This fixed plate joins motor, chassis and gears of a wheel drive; 800 a year, indoors. Heights in mm from the motor's face.
- Motor: 42 across, pilot 13, three M2.5 screws on a 21 circle, midway between planets. The sun on its shaft, 11.6 across, goes in through the plate with it. Leads leave its side just below its face, 10 wide, at −60° from a planet; M2.5 screws hold their guard at radius 27, −14° and −166°.
- Chassis plate at −3.3: hole 45, six M3 on a 51 circle, the first 30° from a planet, entering 5.
- Main bearing: bore 50.8, from 4.5 to 10.85; touch only its inner ring, 55 across.
- Three planets at radius 17.1, each in two 13 × 4 bearings with 15 × 1 flanges facing outward, centred at 3.35 and 11.35. The upper takes 138 N. An M3 screw from below holds each planet, its head 7 across and reaching down to 0.35.
- Planet wheels: 25 across, undersides at 11.35, recessed 17 across and 2.5 deep.
- Midway between planets: posts 4.2 across on a 33.5 circle, and clamps with M3 screws at radius 23.1, at 0 and ±15°.
- Turning screw heads pass outside radius 30.7.

Motor and main bearing must share one axis, so the plate is turned from 7075-T6 with the 50.79 mm bearing seat and the 13 mm pilot bore in one chucking. The three planet seats are then reamed in one set-up to 12.985 mm, a light press.

The upper bearings sit higher than the deck, so each gets a tower 15.6 mm across and 1.5 mm high. It stands in the wheel's recess with 0.7 mm to spare all round. Below, 15.4 mm recesses clear the lower flanges and let those bearings in from below, and then a screwdriver; they cut the 45 mm chassis spigot into arcs.

A 53.5 mm shoulder, 0.5 mm high, touches only the inner ring. Under the clamps the deck is cut 0.2 mm lower, so that they bear on a ring that is slightly narrow. The flange is 60 mm across, inside the passing screw heads. Six milled pads take the chassis screws, and six blind pockets save about 3 g.

The part in CadQuery (millimetres):

```python
"""Carrier. The motor plate, with the motor's face at z = 0 and the first planet on x."""

import math
import cadquery as cq

MODULE = 0.6
SUN_TEETH = 17
WHEEL_TEETH = 40
PLANETS = 3
PLANET_R = MODULE * (SUN_TEETH + WHEEL_TEETH) / 2
LEAD_IN = 0.3
MAIN_BORE = 50.8
MAIN_W = 6.35
CLAMP_PCD = 46.2
SEGMENT_ANGLES = (-15, 0, 15)
RELIEF_R, RELIEF_W, RELIEF_H, RELIEF_SPAN = 24, 6, 0.2, 60  # in the deck, between the clamps' heels, which stand on it, and the bearing's inner ring, which may be 0.13 under width
WHEEL_RECESS_H = 2.5
WHEEL_GAP = 0.5  # over the deck and the output bearing
SMALL_D = 13
SMALL_W = 4
SMALL_FLANGE_W = 1
SMALL_SEAT_D = SMALL_D - 0.015
SPACER_L = 4
BEARING_STACK = 2 * SMALL_W + SPACER_L
SHIM_T = 0.5
POST_PCD = 33.5
POST_ANGLE = 180 / PLANETS
POST_SOCKET_D, POST_SOCKET_H = 4.25, 1.5  # each stands in a socket and is screwed from below
FLANGE_D, FLANGE_H, FLANGE_CHAMFER = 60, 4, 1
SHOULDER_D, SHOULDER_H = 53.5, 0.5
CARRIER_H = FLANGE_H + SHOULDER_H + MAIN_W
SEAT_PLAY = 0.01
TOWER_D = 15.6  # one for each upper planet bearing, reaching into its wheel
TOWER_H = WHEEL_GAP + WHEEL_RECESS_H - SHIM_T - SMALL_FLANGE_W
RECESS_D = 15.4  # round the flanges of the lower planet bearings
RECESS_H = CARRIER_H + TOWER_H - BEARING_STACK + 2 * SMALL_FLANGE_W
POCKET_PCD, POCKET_D, POCKET_H, POCKET_ANGLE = 36, 5, 9, 38
POCKET_ANGLES = [k * 360 / PLANETS + side * POCKET_ANGLE for k in range(PLANETS) for side in (-1, 1)]
MOTOR_PCD, CAP_SINK_D = 21, 5
SPIGOT_D, SPIGOT_H, SPIGOT_BORE = 45, 1.5, 42.4
PADS, PAD_PCD, PAD_W, PAD_H, PAD_ANGLE = 6, 51, 6, 3.3, 30
PAD_ROOT_D, PAD_FILLET, PAD_THREAD_L = 45.4, 2.5, 5.5
GUARD_ANGLE = -90
GUARD_PCD = 54
GUARD_SCREW_ANGLE = 76
GUARD_SCREW_ANGLES = [GUARD_ANGLE + side * GUARD_SCREW_ANGLE for side in (-1, 1)]
CHANNEL_ANGLE = 30
CHANNEL_W = 10
LEAD_ANGLE = GUARD_ANGLE + CHANNEL_ANGLE
PILOT_D = 13
M3, M2_5 = (3, 0.5), (2.5, 0.45)
CAP_SCREW_L = 10
M2_5_CLEAR_D = 2.9
CAP_SCREW_REACH = 4
MOTOR_SINK_H = CARRIER_H + CAP_SCREW_REACH - CAP_SCREW_L
POST_SINK_H = MOTOR_SINK_H - POST_SOCKET_H
CLAMP_THREAD_L = 5.8
TAP_ROOM = 2  # pitches of core hole under a blind thread


def polar(radius, angle):
    return radius * math.cos(math.radians(angle)), radius * math.sin(math.radians(angle))


def ring(radius, count, start=0):
    """Points evenly spaced round the axis."""
    return [polar(radius, start + k * 360 / count) for k in range(count)]


def revolved(points):
    """A solid of revolution about the axis, from points (radius, z)."""
    return cq.Workplane("XZ").polyline(points).close().revolve(360, (0, 0, 0), (0, 1, 0))


def cylinders(points, diameter, z, height):
    """Upright cylinders that stand at height z."""
    return cq.Workplane("XY", origin=(0, 0, z)).pushPoints(points).circle(diameter / 2).extrude(height)


def pad_ring():
    """The ring round the motor with its six chassis pads."""
    pads = cq.Workplane("XY").circle(PAD_ROOT_D / 2).extrude(-PAD_H)
    for k in range(PADS // 2):  # each slot makes two opposite pads
        slot = cq.Workplane("XY").slot2D(PAD_PCD + PAD_W, PAD_W, PAD_ANGLE + k * 360 / PADS).extrude(-PAD_H)
        pads = pads.union(slot)
    return (
        pads.edges("|Z")
        .filter(lambda e: abs(math.hypot(e.Center().x, e.Center().y) - PAD_ROOT_D / 2) < 1e-4 and abs(e.Center().y) > 1e-4)
        .fillet(PAD_FILLET)
    )


def blind_threads(body, workplane, points, thread, length):
    """Tapped holes down from a workplane, each with the core hole that runs on under it."""
    diameter, pitch = thread
    return (
        body.copyWorkplane(workplane)
        .pushPoints(points)
        .cboreHole(diameter - pitch, diameter, length, length + TAP_ROOM * pitch)
    )


seat, step, foot = (MAIN_BORE - SEAT_PLAY) / 2, FLANGE_H + SHOULDER_H, -PAD_H - SPIGOT_H
section = revolved([
    (0, foot), (SPIGOT_D / 2 - LEAD_IN, foot), (SPIGOT_D / 2, foot + LEAD_IN), (SPIGOT_D / 2, 0),
    (FLANGE_D / 2 - FLANGE_CHAMFER, 0), (FLANGE_D / 2, FLANGE_CHAMFER), (FLANGE_D / 2, FLANGE_H), (SHOULDER_D / 2, FLANGE_H),
    (SHOULDER_D / 2, step), (seat, step), (seat, CARRIER_H - RELIEF_H - LEAD_IN), (seat - LEAD_IN, CARRIER_H), (0, CARRIER_H)])
bores = revolved([
    (0, foot), (SPIGOT_BORE / 2 + LEAD_IN, foot), (SPIGOT_BORE / 2, foot + LEAD_IN), (SPIGOT_BORE / 2, 0),
    (PILOT_D / 2 + LEAD_IN, 0), (PILOT_D / 2, LEAD_IN), (PILOT_D / 2, CARRIER_H), (0, CARRIER_H)])
carrier = section.union(pad_ring()).cut(bores)

deck = cq.Workplane("XY", origin=(0, 0, CARRIER_H))
inner, outer, half_span = RELIEF_R - RELIEF_W / 2, RELIEF_R + RELIEF_W / 2, RELIEF_SPAN / 2
relief = (
    cq.Workplane("XY", origin=(0, 0, CARRIER_H))
    .moveTo(*polar(inner, -half_span))
    .threePointArc((inner, 0), polar(inner, half_span))
    .tangentArcPoint(polar(outer, half_span), relative=False)
    .threePointArc((outer, 0), polar(outer, -half_span))
    .tangentArcPoint(polar(inner, -half_span), relative=False)
    .close()
    .extrude(-RELIEF_H)
)
for k in range(PLANETS):
    carrier = carrier.cut(relief.rotate((0, 0, 0), (0, 0, 1), POST_ANGLE + k * 360 / PLANETS))

planets = ring(PLANET_R, PLANETS)
posts = ring(POST_PCD / 2, PLANETS, POST_ANGLE)
carrier = (
    carrier.union(cylinders(planets, TOWER_D, CARRIER_H, TOWER_H))
    .cut(cylinders(planets, SMALL_SEAT_D, foot, CARRIER_H + TOWER_H - foot))
    .copyWorkplane(deck)
    .pushPoints(posts)
    .cskHole(POST_SOCKET_D, POST_SOCKET_D + 2 * LEAD_IN, 90, POST_SOCKET_H)
    .copyWorkplane(deck)
    .pushPoints(posts)
    .hole(M2_5_CLEAR_D)
    .copyWorkplane(deck)
    .pushPoints(ring(MOTOR_PCD / 2, PLANETS, POST_ANGLE))
    .cboreHole(M2_5_CLEAR_D, CAP_SINK_D, MOTOR_SINK_H)
)
for angle in SEGMENT_ANGLES:
    carrier = blind_threads(carrier, deck, ring(CLAMP_PCD / 2, PLANETS, POST_ANGLE + angle), M3, CLAMP_THREAD_L)

carrier = (
    carrier.cut(cylinders(planets, RECESS_D, foot, RECESS_H - foot))
    .cut(cylinders(posts, CAP_SINK_D, 0, POST_SINK_H))
    .edges("%CIRCLE")
    .filter(lambda e: abs(e.radius() - SMALL_SEAT_D / 2) < 1e-4)
    .chamfer(LEAD_IN)
    .cut(cylinders([polar(POCKET_PCD / 2, angle) for angle in POCKET_ANGLES], POCKET_D, 0, POCKET_H))
)

pad_face = cq.Workplane(cq.Plane(origin=(0, 0, -PAD_H), xDir=(1, 0, 0), normal=(0, 0, -1)))
carrier = blind_threads(carrier, pad_face, ring(PAD_PCD / 2, PADS, -PAD_ANGLE), M3, PAD_THREAD_L)
carrier = carrier.cut(cylinders([polar(GUARD_PCD / 2, angle) for angle in GUARD_SCREW_ANGLES], M2_5[0], 0, step))

channel = (  # the gap for the motor's leads
    cq.Workplane("XY")
    .box(CHANNEL_W, CHANNEL_W, -foot, centered=(True, True, False))
    .translate((SPIGOT_D / 2, 0, foot))
    .rotate((0, 0, 0), (0, 0, 1), LEAD_ANGLE)
)
result = carrier.cut(channel)
```
